- Job: pass the clamping force of a lock nut to the fixed bearings of a ball screw.
- The screw's journal is 12 mm across. From its shoulder come two 7001 bearings (12 x 28 x 8), 16 mm in all.
- The journal's M12 x 1 thread begins 22 mm from the shoulder and ends at 36 mm.
- The lock nut is 10 mm long and 22 mm across, with a contact face 17 mm across.
- The bearings' inner rings are about 17 mm across at their faces. The outer rings stand still.
- The housing has a 24 mm hole from 16 to 20 mm, and opens to 32 mm beyond. The nut must be reached there from the side.
- Clamping force 3 kN, 300 rpm; 80 a year.

The thread starts 6 mm behind the bearings, so a nut alone would run out of thread before it clamped anything. Its first 4 mm would also stand in the 24 mm hole, out of a spanner's reach. A plain sleeve 8 mm long solves both: the nut then lies from 24 to 34 mm, in the open part of the housing and on full thread.

The outside is 17 mm, so the sleeve presses on the inner ring only and turns 3.5 mm clear of the housing. The bore is 12.1 mm, to slide over the journal and the start of the thread.

I turn it from C45. The end faces, less their 0.3 mm chamfers, have 96 mm², so 3 kN presses at 31 MPa. The two faces must be parallel, or the nut would bend the journal; I turn them in one clamping. Blackening protects it without a thick coat.

CAD program (OpenSCAD, mm):

```openscad
// Bearing spacer. z = 0 is its end at the lock nut, 24 mm from the screw's shoulder; z runs towards the shoulder.

$fn = 96;

FIXED_BEARING = [12, 28, 8];
SPACER_L = 8;

function sleeve(bore, outside, length, edge = 0.3) =
    let (r = bore / 2, big = outside / 2)
    [[r, 0], [big - edge, 0], [big, edge], [big, length - edge], [big - edge, length], [r, length]];

// Revolves a list of [radius, height].
module turned(profile) {
    rotate_extrude() polygon(profile);
}

SPACER_PROFILE = sleeve(FIXED_BEARING[0] + 0.1, 17, SPACER_L);

turned(SPACER_PROFILE);
```
